Design the piece that gives a robot arm its standard tool face, ISO 9409-1-50-4-M6, with the pin hole at 0°. It closes a housing of Ø83 with a Ø66 bore; from that housing's rim, the tool face must lie 13.2 mm out. The rim has four M3 threads on Ø72.8 at 45° and every 90°, and a Ø4 dowel on the same circle at 0° that stands 5 mm proud. Inside the housing, a Ø62 circuit board hangs on three M2.5 screws on Ø34, at 120°, 191° and 320°, with 1 mm spacers. A Ø8 contact block, 24 mm from the axis at 90°, comes flush with the tool face; its head is 2.5 mm thick, with a lug that reaches 4 mm farther to one side. Tools load the face with up to 54 N m, in a steamy kitchen, on 800 arms a year.

Tools are located by this face, so its Ø63 register, Ø31.5 recess and front are turned in one chucking from 6061-T6 bar. The M6 threads are 9.5 mm deep in a piece 14.2 mm thick overall, so they stay closed toward the electronics.

A 1 mm spigot centres it in the housing. The dowel stands in a radial slot, 0.6 mm longer than it is wide, so it fixes the angle without fighting the spigot. It can take the whole twist: 54 / 0.0364 = 1.5 kN.

The four M3 screws pass outside the register, with heads sunk 4.5 mm below the shoulder. The back carries the board's threads. The contact block's hole runs through, with a pocket for the lug, so the block fits one way only and stops on the pocket's floor.

The model, in OpenSCAD:

```openscad
// Tool flange. z runs along the axis toward the tool: the housing's rim lies at z = 100, the tool face at z = 113.2.

$fn = 96;

FLANGE_Z = 113.2;
FIT = 0.015;  // off the radius of a pilot or spigot
EDGE = 0.3;  // broken edge
LEAD = 0.5;  // lead-in
M2_5_PITCH = 0.45;
M6_PITCH = 1;
M3_CLEARANCE = 3.4;
M3_COUNTERBORE = 6;
END_R = 41.5;
END_BORE_R = 33;
RIM_Z = 100;
END_BOLT_R = 36.4;
END_SEAT = 106;
// the housing's dowel, which clocks the flange
DOWEL_D = 4;
DOWEL_PLAY = 0.04;
// it stands in a radial slot, so that the spigot alone centres the piece
SLOT_FLOAT = 0.6;
SLOT_DEPTH = 6;
// ISO 9409-1-50-4-M6
ISO_BOLT_R = 25;
ISO_RECESS_D = 31.5;
ISO_RECESS = 6;
ISO_REGISTER_D = 63;
ISO_PIN_D = 6;
TOOL_BOARD_Z = 99;
TOOL_BOLT_R = 17;
TOOL_SCREWS = [120, 191, 320];
BLOCK_AT = 24;
BLOCK_D = 8;
// a block's head has a lug to one side: it goes into its pocket one way only, and stops on the floor
BLOCK_LUG = 4;
BLOCK_HEAD = 2.5;

CORNERS = [45, 135, 225, 315];
SHOULDER = RIM_Z + 10.5;
eps = 0.2;


module axial(r, angles, z) {
    for (a = angles)
        rotate([0, 0, a]) translate([r, 0, z]) children();
}

// A hole's mouth lies at the origin, with z out of the metal.
module hole(d, depth) {
    translate([0, 0, -depth]) cylinder(d = d, h = depth + eps);
}

module tapped(m, pitch, depth) {
    hole(m, depth);
    hole(m - pitch, depth + 2.5 * pitch);
}

module reamed(d, depth) {
    hole(d, depth);
    hole(d - 0.2, depth + 1);
}

// The face is ISO 9409-1-50-4-M6; its back carries the tool board.
module tool_flange_section() {
    pilot_r = END_BORE_R - FIT;
    register_r = ISO_REGISTER_D / 2;
    recess_r = ISO_RECESS_D / 2;
    polygon([
        [0, TOOL_BOARD_Z],
        [pilot_r - EDGE, TOOL_BOARD_Z],
        [pilot_r, TOOL_BOARD_Z + EDGE],
        [pilot_r, RIM_Z],
        [END_R, RIM_Z],
        [END_R, RIM_Z + 5],
        [END_R - 1, RIM_Z + 8],
        [END_R - 3.5, SHOULDER],
        [register_r, SHOULDER],
        [register_r, FLANGE_Z - EDGE],
        [register_r - EDGE, FLANGE_Z],
        [recess_r + LEAD, FLANGE_Z],
        [recess_r, FLANGE_Z - LEAD],
        [recess_r, FLANGE_Z - ISO_RECESS],
        [0, FLANGE_Z - ISO_RECESS]
    ]);
}

module block_head() {
    hull()
        for (y = [0, BLOCK_LUG])
            translate([0, y, 0]) hole(BLOCK_D, BLOCK_HEAD);
}

module dowel_slot() {
    hull()
        for (x = [-SLOT_FLOAT / 2, SLOT_FLOAT / 2])
            translate([x, 0, 0]) hole(DOWEL_D + DOWEL_PLAY, SLOT_DEPTH);
}

module tool_flange_holes() {
    // tool screws
    axial(ISO_BOLT_R, CORNERS, FLANGE_Z) tapped(6, M6_PITCH, 9.5);

    // tool pin
    axial(ISO_BOLT_R, [0], FLANGE_Z) reamed(ISO_PIN_D, 6);

    // flange screws
    axial(END_BOLT_R, CORNERS, SHOULDER) {
        hole(M3_CLEARANCE, SHOULDER - RIM_Z + 0.5);
        hole(M3_COUNTERBORE, SHOULDER - END_SEAT);
    }

    // pad block
    axial(BLOCK_AT, [90], FLANGE_Z) {
        hole(BLOCK_D, FLANGE_Z - TOOL_BOARD_Z + 0.5);
        block_head();
    }

    // flange dowel
    axial(END_BOLT_R, [0], RIM_Z) rotate([180, 0, 0]) dowel_slot();

    // board screws
    axial(TOOL_BOLT_R, TOOL_SCREWS, TOOL_BOARD_Z)
        rotate([180, 0, 0]) tapped(2.5, M2_5_PITCH, 6);
}


difference() {
    rotate_extrude($fn = 360) tool_flange_section();
    tool_flange_holes();
}
```
